A sheet-metal cart body has a service hatch in each side, and each needs a firm seat for its door and seal. All sizes run from the hatch's centre.

The skin is 3 mm thick, with a cut-out of 446 × 358 mm; the seat lies against its inner face. The door is held by four M6 screws at ±208 and ±164 mm. Its foam seal is 8 mm wide and 6 thick, and is pressed to 4 mm, so the seat has to be flat and stay flat.

Two things pass through the opening. One is a battery drawer 382 mm wide, or 388.6 mm over the screw heads on its sides, reaching from 154 mm below the centre to 142 above. The other is a stiffening hoop on the door's back, 392 × 302 mm outside.

The doors come off for every service, in dusty halls. Make 100 a year.

The seat must give an even face for the foam and lasting threads for the door. Thin skin offers neither, so I use a frame of 6 mm S235, laser-cut and welded behind it. At twice the skin's thickness it is eight times as stiff for its width, and holds the skin's edge flat.

The opening is 400 × 310 mm. It clears the drawer's screw heads by 5.7 mm at each side and its underside by 1 mm, and the door's hoop by 4 mm all round. That leaves a ledge of 23 to 24 mm inside the skin's cut-out, ample for 8 mm of foam.

Outside, the frame measures 470 × 382 mm, so it laps the skin by 12 mm on every side for the weld. The four M6 holes are tapped straight into the plate, six turns deep. They sit in the corners, where the opening's 12 mm radius leaves the most metal round them.

CAD program (CadQuery, mm):

```python
"""Hatch seat."""

import cadquery as cq

HATCH_OPENING, HATCH_R, HATCH_SEAT, HATCH_SEAT_T = (400, 310), 12, (470, 382), 6  # a flat seat behind the skin
HATCH_SCREWS = [(u * 208, v * 164) for u in (-1, 1) for v in (-1, 1)]


def make_hatch_seat():
    """Welded behind the skin, which it keeps flat; it takes the gasket and the door's screws."""
    opening = cq.Workplane("XY").rect(*HATCH_OPENING).extrude(HATCH_SEAT_T).edges("|Z").fillet(HATCH_R)
    screws = cq.Workplane("XY").pushPoints(HATCH_SCREWS).circle(6 / 2).extrude(HATCH_SEAT_T)
    return (
        cq.Workplane("XY")
        .rect(*HATCH_SEAT)
        .extrude(HATCH_SEAT_T)
        .edges("|Z")
        .fillet(6)
        .cut(opening)
        .cut(screws)
    )


result = make_hatch_seat()
```
